- Ties four glass-carrying forks together and sets them on two risers.
- Datum: middle plane y = 0; x = 0 at the rear end of the fork holders, x forward; z = 0 on top of the risers.
- Risers: y ±375 to ±490, x from -213 to 277.
- Fork holders: 76 mm wide, at y ±295 and ±885, running forward from x = 0. Their undersides are at z = 23 where x = 284, on levelling shims that taper from 3.5 mm at the front to 1.9 mm at x = 0. The forks' tips are at x = 3841.
- Each loaded fork pulls nose-down with about 160 N m. The tips should drop no more than 3 mm through twist of this part.
- Room: another hand's wings at z = -21, its brackets at y ±1149, its crossbar at z = 100.
- It also carries three shields of 284 x 510 x 3 mm on its top, centred on y = 0 and ±590, each on four vented M5 screws, and a sensor target on its front face at y = 0, on two vented M4 screws at z = 12 and 28.
- No trapped air: it works at 1e-5 Pa, 0 to 80 °C.
- 12 a year.

Twist decides the section. Each outer fork hangs about 395 mm outside its riser and turns the bar with 160 N m. A solid section of 284 x 40 mm has a torsion constant of 5.5 million mm⁴ and lets the tip drop about 1.6 mm. Hollowed to an 8 mm floor, it would be some 20 times softer, so the outer bays stay solid. Only the middle bay, between the risers, is pocketed, with a 9 mm vent in its floor.

Grooves of 76.1 mm locate the holders sideways on a 20 mm floor. Under each fork a tongue runs 113 mm further forward. The fork bears down hardest at the front of its seat, and the tongue moves that point out and shortens the free length.

Six M10 threads hold each holder. Twelve counterbored M10 screws and two dowels join the bar to the risers. It is routed from 6061 plate, 2030 mm long, which leaves 134 mm to each bracket.

One need is missed as drawn: the two outer shields lie flat over the riser screws' counterbores and the dowel holes, and the risers shut these from below, so they trap air. A 1 mm stainless washer between bar and shield at each of those shields' eight screws must be added to let it out; M5 x 12 screws still have 8 mm of thread in the bar.

The part in CadQuery (millimetres):

```python
"""Lower crossbar. The fork holders' rear end is at x = 1837 here, and forward is -x; z = 0 is on top of the risers."""

import cadquery as cq

PITCH = {3: 0.5, 4: 0.7, 5: 0.8, 6: 1, 8: 1.25, 10: 1.5, 12: 1.75, 16: 2, 24: 3}
CORE = {3: 2.5, 4: 3.3, 5: 4.2, 6: 5, 8: 6.8, 10: 8.5, 12: 10.2, 16: 14, 24: 21}
CLEAR = {3: 3.4, 4: 4.5, 5: 5.5, 6: 6.6, 8: 9, 10: 11, 12: 13.5, 16: 17.5}
COUNTERBORE = {4: 8, 5: 10, 6: 11, 8: 15, 10: 18, 12: 20, 16: 26}
DOWEL_SLIP = 10.02
PLAY = 0.05  # a side, on pilots and in grooves that locate
VENT_D = 9


def pm(*sizes):
    """Each size on both sides of the middle."""
    return sorted({s * k for s in sizes for k in (-1, 1)})


def grid(xs, ys):
    return [(x, y) for x in xs for y in ys]


def row(first, pitch, count):
    return [first + pitch * k for k in range(count)]


TINE_Y = pm(295, 885)
HOLDER_W = 76
BAR_X, BAR_END, BAR_FLOOR = 1553, 1837, 20
BAR_MID, BAR_W = (BAR_X + BAR_END) / 2, BAR_END - BAR_X
HOLDER_ROWS = row(1590, 100, 3)
HOLDER_HOLES = grid(HOLDER_ROWS, pm(20))
LOWER_BAR_Y, LOWER_BAR_T, TONGUE_X, TONGUE_W = 1015, 40, 1440, 100
BAYS = pm(0, 590)
POCKET_FLOOR = 8
SHIELD_HOLES = grid(pm(130), pm(235))
TARGET_HOLES = (12, 28)
RISER_Y = (375, 490)
RISER_HOLES_Y = (400, 465)
RISER_TOP_X = (1590, BAR_MID, 1800)
RISER_MID, RISER_DOWEL_X = sum(RISER_Y) / 2, 1640


def moved(points, by):
    return [(u + by[0], v + by[1]) for u, v in points]


def mirrored(points):
    """The points, and the same mirrored in y = 0."""
    return points + [(u, -v) for u, v in points]


def tapped(workplane, points, d, depth):
    """Tools for tapped holes, with their core holes and drill points, down from the workplane."""
    r, core, end = d / 2, CORE[d] / 2, depth + 3 * PITCH[d]
    tool = (
        cq.Workplane("XZ")
        .polyline([(0, 0), (r, 0), (r, -depth), (core, -depth), (core, -end), (0, -end - 0.3 * CORE[d])])
        .close()
        .revolve(360, (0, 0, 0), (0, 1, 0))
        .val()
    )
    return workplane.pushPoints(points).eachpoint(lambda loc: tool.moved(loc), True)


RISER_TOP_HOLES = grid(RISER_TOP_X, RISER_HOLES_Y)
HOLDER_BOLTS = [(x, y + dy) for y in TINE_Y for x, dy in HOLDER_HOLES]
SHIELD_BOLTS = [p for y in BAYS for p in moved(SHIELD_HOLES, (BAR_MID, y))]

# floor of the bar, with the tongues
part = (
    cq.Workplane("XY")
    .moveTo(BAR_MID, 0)
    .rect(BAR_W, 2 * LOWER_BAR_Y)
    .extrude(BAR_FLOOR)
    .pushPoints([((TONGUE_X + BAR_MID) / 2, y) for y in TINE_Y])
    .rect(BAR_MID - TONGUE_X, TONGUE_W)
    .extrude(BAR_FLOOR)
)
part = (
    part.edges("|Z")
    .filter(lambda e: abs(e.Center().x - BAR_X) < 1 and abs(e.Center().y) < LOWER_BAR_Y - 1)
    .fillet(10)
)
part = part.edges("|Z and <X").fillet(5)
part = part.edges("|Z and (<Y or >Y)").fillet(4)

# upper half of the bar
upper = (
    cq.Workplane("XY", origin=(0, 0, BAR_FLOOR))
    .moveTo(BAR_MID, 0)
    .rect(BAR_W, 2 * LOWER_BAR_Y)
    .extrude(LOWER_BAR_T - BAR_FLOOR)
    .edges("|Z")
    .fillet(4)
)
part = part.union(upper)

# grooves for the fork holders
holder_seats = (
    cq.Workplane("XY", origin=(0, 0, BAR_FLOOR))
    .pushPoints([(BAR_MID, y) for y in TINE_Y])
    .rect(2 * BAR_W, HOLDER_W + 2 * PLAY)
    .extrude(LOWER_BAR_T)
)
part = part.cut(holder_seats)

# pocket
pocket = (
    cq.Workplane("XY", origin=(0, 0, POCKET_FLOOR))
    .moveTo(BAR_MID, 0)
    .rect(BAR_W - 48, 460)
    .extrude(LOWER_BAR_T)
    .edges("|Z")
    .fillet(12)
)
part = part.cut(pocket)

# holes from the top
top = cq.Workplane("XY", origin=(0, 0, LOWER_BAR_T))
part = (
    part.copyWorkplane(top)
    .pushPoints([(BAR_MID, 0)])
    .hole(VENT_D)
    .pushPoints(HOLDER_BOLTS)
    .hole(10)
    .pushPoints(mirrored(RISER_TOP_HOLES))
    .cboreHole(CLEAR[10], COUNTERBORE[10], 11)
    .pushPoints(mirrored([(RISER_DOWEL_X, RISER_MID)]))
    .hole(DOWEL_SLIP)
)
part = part.cut(tapped(top, SHIELD_BOLTS, 5, 12))

# holes in the front face
front = cq.Workplane(cq.Plane(origin=(BAR_X, 0, 0), xDir=(0, -1, 0), normal=(-1, 0, 0)))
part = part.cut(tapped(front, grid([0], TARGET_HOLES), 4, 10))

result = part
```
